A drone's arm folds sideways by hand, and this piece is the moving half of the joint, fixed to a carbon tube of 40 mm outside diameter. Take x outward along the tube's axis from the fold line. The tube ends at x = 5, with a bush flange 1.5 mm thick before it. The bush's body is 36.8 mm across, starts at x = 1 and runs into the tube's 37 mm bore. The upright pivot lies at x = 0, 28 mm beside the axis, on 8 mm bushes between lugs 41 mm apart. The fixed half covers the far side of the tube. A lock sleeve screws over both halves: 47.4 mm bore, 6 mm pitch, ridge 1.6 mm high, three turns from x = 12.5, then a cone from 47 mm at x = 36 to 44 mm at x = 56. Locked, the joint carries 100 N m of upward bending. The tube must not turn or peel off. Make 3,600 a year for outdoor use.

The piece combines a half shell, a thread and a knuckle, at 3,600 a year: a die casting in A380, powder-coated, with only the holes drilled.

The shell covers half the tube as far as x = 57. Its bore is 40.3 mm, which leaves 0.15 mm a side for adhesive. A bore of 40.1 mm would leave 0.05 mm, which is too little: a powder coat of 0.06 to 0.1 mm would fill it, and bare aluminium that touches the carbon corrodes outdoors. So the bore is also masked from the powder, and the adhesive holds 0.1 mm glass beads, which keep the metal off the carbon. The shell stops 0.2 mm short of the middle plane, so the sleeve closes on the tube before the halves meet. The ridge is cast on, with 15° flanks. A shoulder at x = 1 to 3.5 backs the bush flange and the tube's end.

The knuckle is 40.4 mm high, 0.3 mm clear of each lug. Its pivot hole is cored small and drilled to 8.15 mm, so the two sides line up.

Two countersunk rivet holes, at x = 32 and 46, fix the tube's angle and keep peel off the bond. They are sunk deep enough for the heads to lie under the sleeve's cone. A countersunk blind rivet has a 120° head, which would bear on its rim alone in a 90° sink. So the sinks are 120°, 7 mm across at 22.3 mm from the tube's axis, with a straight 7 mm counterbore above.

The model, in FreeCAD:

```python
"""Outer hinge."""

import math
import FreeCAD as App
import Part
from FreeCAD import Vector

FOLD_Y = 28
DRAFT = 1.0                                    # of the casting, in degrees
TUBE_D, TUBE_BORE = 40, 37
GLUE_GAP = 0.15                                # a side, round the tube; the bore is masked from the powder
KNUCKLE_RADIUS, KNUCKLE_HALF = 7, 20.2
PIVOT_BORE = 8.15                              # drilled
SHELL_RADIUS, SHELL_NOSE, SHELL_END, SHELL_SPLIT = 23.5, 36, 57, 0.2
NOSE_RADIUS = 22
SHELL_ROOT = 1
SHELL_LIP = 3.5
HINGE_RIVETS = (32, 46)
RIVET_HOLE = 3.3
RIVET_SINK, RIVET_ANGLE = 7, 120               # the sink's width and angle, for a countersunk blind rivet
RIVET_TOP = 22.3                               # from the tube's axis to the sink's wide end
THREAD_PITCH, THREAD_DEPTH, THREAD_CREST, THREAD_FLANK = 6, 1.6, 1.8, 15
THREAD_START = 12.5
THREAD_TURNS = 3

X, Y, Z = Vector(1, 0, 0), Vector(0, 1, 0), Vector(0, 0, 1)


def lean(height, angle):
    return height * math.tan(math.radians(angle))


def turned(profile, axis):
    """A solid of revolution: (x, y) points about an axis through the origin."""
    points = [Vector(x, y, 0) for x, y in profile]
    face = Part.Face(Part.makePolygon(points + points[:1]))
    return face.revolve(Vector(0, 0, 0), axis, 360)


def thread_turn(start, turns):
    """A length of the lock thread's ridge about X, from start whole turns past its beginning."""
    root, crest = SHELL_RADIUS - 0.4, SHELL_RADIUS + THREAD_DEPTH
    tip = THREAD_CREST / 2
    base = tip + lean(crest - root, THREAD_FLANK)
    helix = Part.makeHelix(THREAD_PITCH, THREAD_PITCH * turns, SHELL_RADIUS)
    profile = Part.makePolygon([Vector(root, 0, -base), Vector(crest, 0, -tip), Vector(crest, 0, tip),
                                Vector(root, 0, base), Vector(root, 0, -base)])
    ridge = Part.Wire(helix.Edges).makePipeShell([profile], True, True)
    ridge.Placement = App.Placement(Vector(THREAD_START + start * THREAD_PITCH, 0, 0), App.Rotation(Y, 90))
    return ridge


def half_shell():
    """Half of the threaded spigot that the sleeve draws together, with the shoulder that the edge bush and the tube stand on."""
    bore = TUBE_D / 2 + GLUE_GAP
    profile = [(SHELL_ROOT, TUBE_BORE / 2), (SHELL_ROOT + 0.3, SHELL_RADIUS), (SHELL_NOSE, SHELL_RADIUS),
               (SHELL_END - 1, NOSE_RADIUS), (SHELL_END - 0.2, NOSE_RADIUS - 1), (SHELL_END, bore),
               (SHELL_LIP, bore), (SHELL_LIP, TUBE_BORE / 2)]
    shell = turned([(x, -radius) for x, radius in profile], X)
    for turn in range(THREAD_TURNS):
        shell = shell.fuse(thread_turn(turn, 0.5))
    return shell.cut(Part.makeBox(80, 60, 60, Vector(-10, SHELL_SPLIT - 60, -30)))


def outer_hinge_casting():
    slant = lean(KNUCKLE_HALF, DRAFT)
    sections = []
    for height, by in [(-KNUCKLE_HALF, slant), (0, 0), (KNUCKLE_HALF, slant)]:
        x0, x1 = SHELL_ROOT + 0.3 + by, KNUCKLE_RADIUS - 0.5 - by
        y0, y1 = 6 + by, FOLD_Y - by
        sections.append(Part.makePolygon([Vector(x0, y0, height), Vector(x1, y0, height), Vector(x1, y1, height),
                                          Vector(x0, y1, height), Vector(x0, y0, height)]))
    knuckle = Part.makeLoft(sections, True, True)
    knuckle = knuckle.cut(Part.makeCylinder(TUBE_D / 2 + 1, 10, Vector(0, 0, 0), X))
    for way in (-1, 1):
        knuckle = knuckle.fuse(Part.makeCone(KNUCKLE_RADIUS, KNUCKLE_RADIUS - slant, KNUCKLE_HALF,
                                             Vector(0, FOLD_Y, 0), Z * way))
    return half_shell().fuse(knuckle.removeSplitter()).removeSplitter()


RIVET_SEAT = RIVET_TOP - lean((RIVET_SINK - RIVET_HOLE) / 2, 90 - RIVET_ANGLE / 2)   # where the sink meets the hole
RIVET_PROFILE = [(0, TUBE_BORE / 2), (RIVET_HOLE / 2, TUBE_BORE / 2), (RIVET_HOLE / 2, RIVET_SEAT), (RIVET_SINK / 2, RIVET_TOP),
                 (RIVET_SINK / 2, SHELL_RADIUS + 1), (0, SHELL_RADIUS + 1)]   # hole, sink and counterbore

hinge = outer_hinge_casting()
hinge = hinge.cut(Part.makeCylinder(PIVOT_BORE / 2, 3 * KNUCKLE_HALF, Vector(0, FOLD_Y, -1.5 * KNUCKLE_HALF)))
for x in HINGE_RIVETS:
    hinge = hinge.cut(turned(RIVET_PROFILE, Y).translated(Vector(x, 0, 0)))

result = hinge.removeSplitter()
Part.show(result)
```
